- A flow monitor's sight glass looks out through a cabinet's end panel. This plate trims the rough hole around it and marks the place.
- Datum: the glass's axis. Its neck is 26 in diameter and ends 4 mm outside the panel's face. The hole in the panel is 32.
- The panel is 2 mm aluminium, flat and painted, and may be drilled around the hole.
- Three monitors stand above one another, 190 apart, each with its own plate.
- No load beyond wiping. The monitor is screwed on a pipe that runs along the panel, and can't turn while its neck is in the hole. So the panel comes off first, outward, and the plate must stay on it undisturbed.
- Indoors, dusty air; the cabinet is to keep IP54; 90 a year.

The hole leaves a 3 mm ring open around the neck. A 27 mm hole in the plate closes it to 0.5 mm a side. It doesn't grip the neck, so the panel still comes off outward with the plate on it.

Left open to dust and splashes, that last 0.5 mm would miss IP54. So a ring of soft closed-cell foam is glued to the plate's back around the hole, 24 mm in bore, 32 mm outside and 3 mm thick. The ring fills the panel's hole and presses lightly on the neck, which still slides through. Its width of 4 mm is squeezed into the 3 mm around the neck, and into 3.5 mm at most where the neck sits 0.5 mm off centre, so it closes the gap all round. The model shows the ring unsqueezed, and in one body with the plate.

With 2 mm sheet the neck stands 2 mm proud of the plate and the glass stays easy to wipe. Aluminium matches the panel, so the two don't corrode each other where the paint is scratched.

The outline is 120 x 126 mm with 3 mm corners, which leaves 64 mm between neighbours. The sight hole lies 14 mm left of the plate's middle and 10 mm above it; a 5 x 20 mm slot sits to its right. The panel is whole behind the slot, so it shows only paint and may be left out. Four 4 mm holes, 7 mm in from the edges, take 3.5 mm tapping screws into the panel, so no nuts are needed behind it.

The plate is one laser-cut contour, powder-coated afterwards. The foam ring is glued on last, as the coating's oven would spoil it.

The model, in build123d:

```python
"""Monitor plate, with the foam ring on its back.

The origin is the middle of its outer face, with z outward and y up; the glass's axis lies at x = -14, y = 10.
"""

from build123d import *

RIGHT = (1, 0, 0)
UP = (0, 0, 1)
DOWN = (0, 0, -1)
BOTH = (-1, 1)


def at(x, y, z, out=UP, along=None):
    """A place whose own z points out; on a wall its own y points up."""
    return Location(Plane((x, y, z), along or (RIGHT if out in (UP, DOWN) else Vector(UP).cross(Vector(out))), out))


def on(places, *offsets):
    """Each offset (a point or a place), taken from each of the places."""
    return [p * (o if isinstance(o, Location) else Pos(*o)) for p in places for o in offsets]


def own(places, spots):
    """The spots in the coordinates of a piece that stands at the first of the places."""
    return [places[0].inverse() * spot for spot in spots]


def spread(first, last, count):
    return [first + (last - first) * k / (count - 1) for k in range(count)]


def corners(wide, high, z=0):
    return [(i * wide / 2, j * high / 2, z) for i in BOTH for j in BOTH]


OSC_L = 1150
PARTITION_T = 2
RIGHT_X = PARTITION_T + OSC_L
SKIN_T = 2
MESH_T = 1
SHIELD_PROUD = SKIN_T + MESH_T
END_X = RIGHT_X + SHIELD_PROUD
BLUE_W, BLUE_H, BLUE_Y, BLUE_ZS, BLUE_SCREW_IN = 120, 126, 1020, spread(292, 672, 3), 7
SIGHT_D, SIGHT_AT, FLAG_SLOT, FLAG_AT = 26, (-14, 10), (5, 20), (32, 10)
SEAL_BORE, SEAL_D, SEAL_T = 24, 32, 3  # the foam ring, unsqueezed; it fills the panel's hole
BLUE_PLATES = [at(END_X + SKIN_T, BLUE_Y, z, RIGHT) for z in BLUE_ZS]
BLUE_SCREWS = on(BLUE_PLATES, *corners(BLUE_W - 2 * BLUE_SCREW_IN, BLUE_H - 2 * BLUE_SCREW_IN))
STANDING, CUT = (Align.CENTER, Align.CENTER, Align.MIN), Mode.SUBTRACT


def rod(d, z0, z1, mode=Mode.ADD):
    with Locations((0, 0, z0)):
        Cylinder(d / 2, z1 - z0, align=STANDING, mode=mode)


def drill(spots, d, depth):
    """Holes that start at the spots and run along their -z."""
    if spots:
        with Locations(*spots):
            rod(d, -depth, 0, CUT)


def plate(wide, high, t, corner=3, centre=(0, 0), top=0, mode=Mode.ADD):
    with BuildSketch(Plane.XY.offset(top)) as outline:
        with Locations(centre):
            RectangleRounded(wide, high, corner)
    extrude(outline.sketch, -t, mode=mode)


with BuildPart() as face:
    plate(BLUE_W, BLUE_H, SKIN_T)
    drill(own(BLUE_PLATES, BLUE_SCREWS[:4]), 4, SKIN_T)
    drill([SIGHT_AT], SIGHT_D + 1, SKIN_T)
    plate(*FLAG_SLOT, SKIN_T, 2, FLAG_AT, mode=CUT)
    with Locations(SIGHT_AT):  # foam ring, glued on after coating
        rod(SEAL_D, -SKIN_T - SEAL_T, -SKIN_T)
        rod(SEAL_BORE, -SKIN_T - SEAL_T, -SKIN_T, CUT)

result = face.part
```
